Each car has two upright pivots for its steering cranks; this is that pivot. Heights are from the top of the tub's floor.

The nylon floor is 3 mm thick, with a 3.2 mm hole countersunk from below. An aluminium brace, 2 mm thick with a 3.4 mm hole, lies with its underside at 46 mm. The post must hold the two at that distance and be removable from both. The crank is nylon, with a bore reamed to 5.00 mm, and occupies 3.1 to 45.8 mm. It turns 27° each way and must not wobble, because its play reaches the wheels. Its lower end is 8 mm across and needs something to rest on.

The links pull sideways with up to 40 N in all, at worst around mid-height. Dry, dusty surroundings. Order quantity is 24 a year.

A long bearing with little play wants a smooth, stiff pin, so I turn the post from free-cutting steel in one piece.

The bearing length is 4.95 mm in diameter, 0.05 mm under the crank's bore. Below it is a foot 8 mm across and 3 mm high. It carries the crank's lower end clear of the floor and spreads the clamping force on the nylon.

The post is 46 mm long, so it also sets the brace's height. Each end has an M3 thread 8 mm deep, for a screw through the floor and one through the brace. With both ends held, the post works as a beam rather than a mast: 40 x 46/4 = 460 N mm, or 39 MPa in the 4.95 mm section. Fixed at the floor only, it would bend much further and pull on the nylon.

The part in build123d (millimetres):

```python
"""Steering post. Its axis is z, measured from the ground: the top of the tub's floor is z = 26."""

from build123d import *

TYRE_D = 96
AXLE_Z = TYRE_D / 2
TUB_Z = 23
TUB_FLOOR = 3
FLOOR_Z = TUB_Z + TUB_FLOOR
BRACE_W = 24
POST_D, POST_BASE_D, POST_STEP_Z, POST_TAP = 4.95, 8, 29, 8
BRACE_Z = AXLE_Z + BRACE_W
CUT = Mode.SUBTRACT
BOTTOM = (Align.CENTER, Align.CENTER, Align.MIN)


def rod(a, b, d, mode=Mode.ADD):
    """A cylinder from a to b."""
    a, b = Vector(a), Vector(b)
    with Locations(Plane(a, z_dir=b - a)):
        Cylinder(d / 2, (b - a).length, align=BOTTOM, mode=mode)


def outline(points, plane=Plane.XY, radius=0):
    """A polygon as a sketch, its corners rounded."""
    with BuildSketch(plane) as sketch:
        with BuildLine():
            Polyline(*points, close=True)
        make_face()
        if radius:
            fillet(sketch.vertices(), radius)
    return sketch.sketch


def turned(profile, mode=Mode.ADD):
    """A section (radius, z) revolved about z."""
    revolve(outline(profile, Plane.XZ), Axis.Z, mode=mode)


STEERING_POST = [(POST_BASE_D / 2, FLOOR_Z), (POST_BASE_D / 2, POST_STEP_Z), (POST_D / 2, POST_STEP_Z), (POST_D / 2, BRACE_Z - 0.3), (POST_D / 2 - 0.3, BRACE_Z)]

with BuildPart() as part:
    turned([(0, FLOOR_Z), *STEERING_POST, (0, BRACE_Z)])
    for z, way in ((FLOOR_Z, 1), (BRACE_Z, -1)):
        rod((0, 0, z), (0, 0, z + way * POST_TAP), 3, CUT)
        rod((0, 0, z), (0, 0, z + way * (POST_TAP + 2)), 2.5, CUT)

result = part.part
```
